Inside a small robot's cycloidal reducer, two discs wobble on an eccentric and push six pins slowly round. A sleeve on each pin should let the discs roll instead of rub. Sizes in mm.

- Pin: hardened steel, 3 m6, held at both ends between faces 9.0 apart
- Discs: hardened steel, each 4 thick, one above the other on the same pin, with 5.3 holes whose centres circle the pin at radius 0.4
- Force: up to 181 N from one disc
- Motion: one circle for each motor turn, up to 435 rpm
- Play adds to the robot's backlash and must stay small
- Lubrication: grease for life
- 1,200 a year

The sleeve slides on a hardened pin and rolls in a hardened hole, so it should be the softer partner that runs well in grease. Phosphor bronze does both. At 181 N over one disc's thickness, the pin presses it with 181 ÷ (3 × 4) = 15 MPa.

The outside diameter follows from the hole less the circling motion: 5.3 − 2 × 0.4 = 4.5 mm, less 0.04 mm to run free, gives 4.46 mm. The bore is 3.02 mm. Together these plays allow 0.06 mm at the pin circle, about the least that still lets machined parts turn.

One sleeve, 8.8 mm long, passes through both discs and keeps 0.1 mm at either end. That halves the number of pieces compared with one per disc. At 1,200 a year it is turned and reamed from bar, parted off and faced to length. Chamfers of 0.15 mm ease it into the disc holes.

The part in build123d (millimetres):

```python
"""Output sleeve. It turns on its pin, and so rolls in the discs' holes."""

from build123d import *

THROW = 0.4
SLEEVE_PLAY = 0.02
DRIVE_PLAY = 0.04
END_PLAY = 0.1
DRIVE_HOLE_D = 5.3
SLEEVE_CHAMFER = 0.15
OUTPUT_PIN_D = 3
SLEEVE_BORE, SLEEVE_D = OUTPUT_PIN_D + SLEEVE_PLAY, DRIVE_HOLE_D - 2 * THROW - DRIVE_PLAY
CARRIER_TOP = 9
HUB_Z = 18
SLEEVE_LENGTH = HUB_Z - CARRIER_TOP - 2 * END_PLAY
ON_FLOOR = (Align.CENTER, Align.CENTER, Align.MIN)

with BuildPart() as sleeve:
    Cylinder(SLEEVE_D / 2, SLEEVE_LENGTH, align=ON_FLOOR)
    chamfer(sleeve.edges().filter_by(GeomType.CIRCLE), SLEEVE_CHAMFER)
    Hole(SLEEVE_BORE / 2)

result = sleeve.part
```
